The base of a 36 mm wide surge protector for 230 V boards, 200,000 a year, hangs on a 35 mm EN 60715 rail with 1 mm lips, and guides a 16.4 mm wide sprung latch for the upper lip. From the middle of the rail's front, M5 terminals sit 9 mm sideways and 37 mm up or down (line upper left, neutral upper right, earth lower right), with 8 mm heads, 11.6 mm wide cages whose corners push with 250 N, and a neutral link to the lower left; covers close both sides. Two 17.8 x 45 mm cartridges seat 9 mm ahead of the rail, their 1 mm blades meeting clips 24 mm up and down in the last 7.5 mm of travel; notches 5 mm right of centre, 15 mm up (left) or down (right), identify them, wrong ones must not connect, and poles need 5 mm of air, finger safety and self-extinguishing material.

The terminals have to go in from the sides, yet foot, bays and centre wall should stay in one piece. So this is a single U-shaped injection moulding, open at both sides, with slides in the mould for the side rooms and wire mouths. Glass-filled PA6 in a V0 grade takes the cage's 250 N and is self-extinguishing.

A 1.5 mm wall parts the poles, and the cages stand 18 - 11.6 = 6.4 mm apart across it. Ribs stop each cage turning, and a shoulder under each screw head takes the driver's push. The 6.5 mm screw openings keep the 8 mm heads in and hold them 3.5 mm below the face; finger safety is still to be tested.

The blade slots narrow from 2.8 to about 1.5 mm, which leads each blade into its clip. A 15 mm peg in each bay holds a wrong cartridge 13 mm proud, before its blades touch. The rail recess is 35.4 mm high, with two hooks reaching about 2 mm behind the lower lip.

The model, in build123d:

```python
"""Housing."""

from math import radians, tan
from build123d import *

DRAFT = 0.5
SLOPE = tan(radians(DRAFT))
SIDES = (-1, 1)
MODULE, HEIGHT, SHOULDER_R = 18, 90, 2.5
POLE_X, MID = MODULE / 2, HEIGHT / 2
SHOULDER_Y, FLOOR_Y, BACK_Y = -44, -9, 5
WALL, RIB, BAY_WALL, PAD = 1.5, 1.2, 1.1, 1.1
COVER_X, END_Z = MODULE - WALL, MID - WALL
BAY_Z, SLOT_W, SLOT_Z = 22.65, 2.8, 27.2
THROAT_W, THROAT_Y = 1.7, (-27.5, -23)  # each slot narrows to lead its blade into the clip
LAP_X = 13.3  # the covers' lips reach in to here: 6.3 of creepage from a cage to the outside
RIVETS = [(y, s * z) for y, z in ((-39.8, 30.05), (-5, 36.5)) for s in SIDES]
RIVET_D = 2
BOSS_D, PEG_D, PLAY = 5.8, 3.7, 0.1
CODE_D, CODE_H, CODE_X, CODE_Z = 3.4, 15, 5, 15  # pegs that keep a wrong or upturned cartridge off the clips
RAIL_Z, LIP_SLOT, HOOK_Z, HOOK_X = 17.7, 1.3, 15.5, 7
GROOVE_X, GROOVE_Y, GROOVE_Z = 8.4, 3.4, (24, 41)
ROOF_Y = GROOVE_Y - 0.2
LATCH_SEAT = 20.5
LATCH_SPRING = {"wire": 0.5, "outer": 3, "active_coils": 17, "free_length": 18, "fitted_length": 15}
TAB_W = 12
SCREW_Z, OPENING_D, LIP_D = 37, 7.6, 6.5
OPENING_DEPTH, COLLAR_DEPTH = 0.4, 3.3
TERMINALS = {"L": (-1, 1, 0), "N": (1, 1, 15), "PE": (1, -1, -15)}  # side, end, angle of the screw's slot
THREAD = 5
SHANK = 14
HEAD_D = 8
HEAD_H = 4
TONGUE_Y, RISER_Z, FOOT_Y, FOOT_Z = -21.9, 31, -5.7, 19
STRAP_W = 7
STRAP_T = 1.2
TIP_Y, CONTACT_Y = TONGUE_Y - STRAP_T / 2, TONGUE_Y + STRAP_T / 2
CAGE_W = 11.6
CAGE_L = 9
CAGE_T = 1.5
CAGE_TRAVEL = 8
JAW_Y = CONTACT_Y + CAGE_TRAVEL
CAGE_PAD_Y, STRAP_PAD_Y, HEAD_Y = (-33, -13), (-18, -13.5), TIP_Y - SHANK - HEAD_H / 2
MOUTH_W, MOUTH_Y, MOUTH_FLARE = 8.2, (CONTACT_Y - 0.3, JAW_Y), 0.5  # clear of the tongue's face: only metal clamps the wire
NOTCH_Z = 2
BLADE_T = 1
CLIP_Z = 24.1
CLIP_W = 5.2
CLIP_T = 0.8
CLIP_Y, JAW_X = FOOT_Y - (STRAP_T + CLIP_T) / 2, (BLADE_T + CLIP_T) / 2
CLIP_HALF = [(8.1, CLIP_Y), (JAW_X, CLIP_Y - 5), (JAW_X, CLIP_Y - 9.5), (2.2, CLIP_Y - 12.2)]
LINK_Y, LINK_Z, LINK_KNEE, LINK_RIB_Z = FOOT_Y + STRAP_T, CLIP_Z + CLIP_W - 0.4, 9, 13
NOSE_Y = -11.5


def bar(u0, u1, v0, v1, mode=Mode.ADD):
    """A rectangle between its bounds."""
    with Locations(((u0 + u1) / 2, (v0 + v1) / 2)):
        Rectangle(abs(u1 - u0), abs(v1 - v0), mode=mode)


def drafted(sketch, start, *ends, plane=Plane.YZ, mode=Mode.ADD):
    """Extrudes a sketch from start to each end along the plane's normal, narrowing by the draft."""
    root = plane.offset(start)
    for end in ends:
        way = root.z_dir * (end - start)
        prisms = [Solid.extrude(root * face, way) for face in sketch.sketch_local.faces()]
        walls = [[f for f in p.faces() if abs(f.normal_at().dot(root.z_dir)) < 0.01] for p in prisms]
        add([p.draft(w, Plane(root.origin, z_dir=way), DRAFT) for p, w in zip(prisms, walls)], mode=mode)


def base_outline(inset=0.0, bay_wall=0.0):
    """The U of the base from the side, or of the room inside its walls."""
    with BuildSketch() as side:
        bar(SHOULDER_Y + inset, -inset, inset - MID, MID - inset)
        fillet(side.vertices().group_by(Axis.X)[0], SHOULDER_R - inset)
        if inset:
            fillet(side.vertices().group_by(Axis.X)[-1], WALL / 2)
        floor, low = FLOOR_Y + bay_wall, BAY_Z + bay_wall
        high = low + (floor - SHOULDER_Y) * SLOPE
        Polygon((floor, -low), (floor, low), (SHOULDER_Y, high), (SHOULDER_Y, -high), mode=Mode.SUBTRACT)
        fillet([v for v in side.vertices().group_by(Axis.X)[0] if abs(v.Y) < SLOT_Z], 0.8)
    return side


def base_rooms(centre_wall=WALL):
    """The two rooms beside the centre wall; the bay's walls end under the covers."""
    with BuildPart() as rooms:
        with BuildSketch(mode=Mode.PRIVATE) as rebate:
            bar(SHOULDER_Y + WALL, FLOOR_Y + WALL, -SLOT_Z, SLOT_Z)
        for s in SIDES:
            drafted(rebate, s * MODULE, s * COVER_X)
            drafted(base_outline(WALL, BAY_WALL), s * MODULE, s * centre_wall / 2)
    return rooms.part


def side_pads(root, way):
    """Ribs that locate cages, straps and screw heads sideways"""
    with BuildSketch() as cages:
        for s in SIDES:
            bar(*CAGE_PAD_Y, s * SCREW_Z - PAD / 2, s * SCREW_Z + PAD / 2)
    with BuildSketch() as straps, Locations([(y, s * RISER_Z) for y in STRAP_PAD_Y for s in SIDES]):
        Rectangle(PAD, 2)
    with BuildSketch() as heads, Locations([(HEAD_Y, s * SCREW_Z) for s in SIDES]):
        Rectangle(PAD, 2)
    middle = POLE_X if root > 0 else -POLE_X
    for pads, width in ((cages, CAGE_W), (straps, STRAP_W), (heads, HEAD_D)):
        drafted(pads, root, middle - way * (width / 2 + 0.2))


def latch_grooves():
    """The room for the latch's wings, under the lips of the upper foot"""
    with BuildPart() as grooves:
        with BuildSketch(mode=Mode.PRIVATE) as section:
            for s in SIDES:
                bar(s * 5, s * (GROOVE_X + 0.2), -0.2, GROOVE_Y + 0.2)
        drafted(section, MID, GROOVE_Z[0], plane=Plane.XY)
    return grooves.part


def hook_slots():
    """The room for the rail's lower lip, before the two hooks"""
    with BuildPart() as slots:
        with BuildSketch(mode=Mode.PRIVATE) as section:
            bar(-0.1, LIP_SLOT + 0.1, -RAIL_Z - 0.12, 2 - HOOK_Z)
        for s in SIDES:
            drafted(section, s * MODULE, s * HOOK_X)
    return slots.part


def screw_collars():
    """Keep the live screw heads out of a test finger's reach"""
    with BuildPart() as collars:
        for side, end, _ in TERMINALS.values():
            with BuildSketch(mode=Mode.PRIVATE) as section:
                bar(SHOULDER_Y + 1, SHOULDER_Y + COLLAR_DEPTH, end * SCREW_Z - LIP_D / 2 - RIB, end * SCREW_Z + LIP_D / 2 + RIB)
            drafted(section, 0, side * (POLE_X + LIP_D / 2 + RIB))
    return collars.part


with BuildPart() as housing:
    with BuildSketch(Plane.YZ):
        add(base_outline().sketch)
        for s in SIDES:
            Polygon(*[(0, s * RAIL_Z), (BACK_Y, s * (RAIL_Z + 0.05)), (BACK_Y, s * MID), (0, s * MID)][::s])
    extrude(amount=MODULE, both=True)

    # Rail hooks, cored feet, latch channel and spring post
    with BuildSketch(Plane.YZ.offset(HOOK_X), Plane.YZ.offset(-MODULE)):
        Polygon((LIP_SLOT - 0.2, -RAIL_Z - 1), (BACK_Y, -RAIL_Z - 1), (BACK_Y, -HOOK_Z - 1.5), (LIP_SLOT + 1.2, -HOOK_Z), (LIP_SLOT - 0.2, -HOOK_Z))
    extrude(amount=MODULE - HOOK_X)
    with BuildSketch(mode=Mode.PRIVATE) as back:
        bar(-TAB_W / 2 - 0.25, TAB_W / 2 + 0.25, HOOK_Z, MID + 1)
        bar(-GROOVE_X - 0.1, GROOVE_X + 0.1, HOOK_Z, GROOVE_Z[0] + 0.05)
        bar(-GROOVE_X - 1, GROOVE_X + 1, GROOVE_Z[1] - 0.05, MID + 1)
        for s in SIDES:
            bar(s * (GROOVE_X + 1 + RIB), s * COVER_X, RAIL_Z + WALL, END_Z)
            bar(s * WALL / 2, s * COVER_X, -RAIL_Z - 2, -END_Z)
    drafted(back, -BACK_Y, 0, plane=Plane.XZ, mode=Mode.SUBTRACT)
    with BuildSketch(Plane.XZ):
        bar(-1.4, 1.4, LATCH_SEAT + LATCH_SPRING["fitted_length"], GROOVE_Z[1] - 3)
    extrude(amount=0.25 - ROOF_Y)
    for room in (hook_slots(), latch_grooves(), base_rooms()):
        add(room, mode=Mode.SUBTRACT)

    # The way through the centre wall for the link and its lower clip
    with BuildSketch(Plane.YZ):
        half = STRAP_T / 2 + 0.5
        bar(FOOT_Y - half, LINK_Y + half, -CLIP_Z, LINK_KNEE)
        bar(CLIP_HALF[-1][1] - 0.8, LINK_Y + half, -CLIP_Z - CLIP_W - 0.5, 0.5 - FOOT_Z)
    add(extrude(amount=WALL, both=True, mode=Mode.PRIVATE) & base_rooms(0), mode=Mode.SUBTRACT)

    # Ribs and rivet tubes
    front, rear, end_wall, seat = SHOULDER_Y + 1, -1, END_Z + 0.5, STRAP_T / 2 + PLAY
    cage_low, cage_high = (SCREW_Z + s * (CAGE_L / 2 + PLAY) for s in SIDES)
    box_y, box_z = RIVETS[0][0] + BOSS_D / 2, SLOT_Z + 0.3
    under_head, neck, stop, (rivet_y, rivet_z) = TIP_Y - SHANK + PLAY, THREAD / 2 + 0.2, JAW_Y + CAGE_T, RIVETS[-1]
    with BuildSketch(mode=Mode.PRIVATE) as ribs:
        with Locations(RIVETS[:2]):
            Circle(BOSS_D / 2)
        for y, z in RIVETS:
            bar(*((front, y) if y < TONGUE_Y else (y - BOSS_D / 2, rear)), z - BOSS_D / 2, z + BOSS_D / 2)
        for y0, y1, z0, z1 in (
            (RIVETS[0][0], TONGUE_Y - seat, box_z, cage_low),  # a box takes the cage's torque
            (under_head, under_head + WALL, cage_low - 1, SCREW_Z - neck),  # a shoulder under the head takes the driver's push
            (TIP_Y - 0.5, TONGUE_Y + 2, box_z, RISER_Z - seat),  # backs the strap's knee
        ):
            for s in SIDES:
                bar(y0, y1, s * z0, s * z1)
        for s in SIDES:
            bar(box_y, TONGUE_Y - seat - RIB, s * (box_z + RIB), s * (cage_low - WALL), Mode.SUBTRACT)
    drafted(ribs, 0, -COVER_X, COVER_X)
    with BuildSketch(mode=Mode.PRIVATE) as low_ribs:  # these end short of the covers' lips
        for y0, y1, z0, z1 in (
            (under_head, TONGUE_Y - seat, cage_high, end_wall),  # opposite the box
            (under_head, under_head + WALL, SCREW_Z + neck, end_wall),  # under and beside the head
            (HEAD_Y, under_head, SCREW_Z + HEAD_D / 2 + PLAY, end_wall),
            (stop, stop + WALL, RISER_Z + seat, SCREW_Z + NOTCH_Z),  # cage stop, and its stay
            (stop + 1, rivet_y, rivet_z - WALL / 2, rivet_z + WALL / 2),
            (FOOT_Y + seat, rear, LINK_Z + 0.3, LINK_Z + 0.3 + RIB),  # behind the strap's foot
            (FLOOR_Y + 0.8, CLIP_Y - CLIP_T / 2 - 0.2, FOOT_Z, FOOT_Z + RIB),  # before the clip's tail
            (FLOOR_Y + 0.8, LINK_Y - seat - 0.2, LINK_RIB_Z, LINK_RIB_Z + RIB),  # before and behind the link
            (LINK_Y + seat + 0.2, rear, LINK_RIB_Z, LINK_RIB_Z + RIB),
        ):
            for s in SIDES:
                bar(y0, y1, s * z0, s * z1)
        bar(FOOT_Y + seat, rear, -CLIP_Z - 1, -CLIP_Z - 1 - RIB)  # behind the lower clips
    drafted(low_ribs, 0, 0.2 - LAP_X, LAP_X - 0.2)
    add(screw_collars())
    with BuildSketch(mode=Mode.PRIVATE) as bores:
        with Locations(RIVETS):
            Circle(PEG_D / 2 + PLAY)
    for s in SIDES:
        drafted(bores, s * COVER_X, s * WALL / 2, mode=Mode.SUBTRACT)
        side_pads(s * WALL / 2, s)
    with Locations(Plane.YZ), Locations(RIVETS):
        Hole(RIVET_D / 2 + 0.3, depth=WALL)

    # Guide slots, screw openings, wire mouths and coding pegs
    with BuildSketch(mode=Mode.PRIVATE) as slots:
        with GridLocations(MODULE, 0, 2, 1):
            Rectangle(SLOT_W, 2 * SLOT_Z)
    drafted(slots, -SHOULDER_Y, -THROAT_Y[0], plane=Plane.XZ, mode=Mode.SUBTRACT)
    with BuildSketch(), GridLocations(MODULE, 0, 2, 1):  # throats
        edge = [(SLOT_W / 2 - (THROAT_Y[0] - SHOULDER_Y) * SLOPE, THROAT_Y[0]), (THROAT_W / 2, THROAT_Y[1]), (THROAT_W / 2 - 0.12, NOSE_Y + 0.6)]
        Polygon(edge + [(-x, y) for x, y in edge[::-1]])
    extrude(amount=CLIP_Z + 1, both=True, mode=Mode.SUBTRACT)
    for side, end, _ in TERMINALS.values():
        with Locations(Plane.XZ * Pos(side * POLE_X, end * SCREW_Z, -SHOULDER_Y)):
            Cone(OPENING_D / 2 - 0.1, OPENING_D / 2, OPENING_DEPTH, align=(Align.CENTER, Align.CENTER, Align.MAX), mode=Mode.SUBTRACT)
            Hole(LIP_D / 2, depth=COLLAR_DEPTH)
        for z, flare in ((MID, MOUTH_FLARE), (END_Z - 0.2, 0)):  # wire mouth
            with BuildSketch(Plane.XY.offset(end * z)), Locations((side * POLE_X, sum(MOUTH_Y) / 2)):
                Rectangle(MOUTH_W + 2 * flare, MOUTH_Y[1] - MOUTH_Y[0] + 2 * flare)
        loft(mode=Mode.SUBTRACT)
    with BuildSketch(mode=Mode.PRIVATE) as pegs:
        with Locations([(s * POLE_X + CODE_X, -s * CODE_Z) for s in SIDES]):
            Circle(CODE_D / 2)
    drafted(pegs, -FLOOR_Y, CODE_H - FLOOR_Y, plane=Plane.XZ)

result = housing.part
```
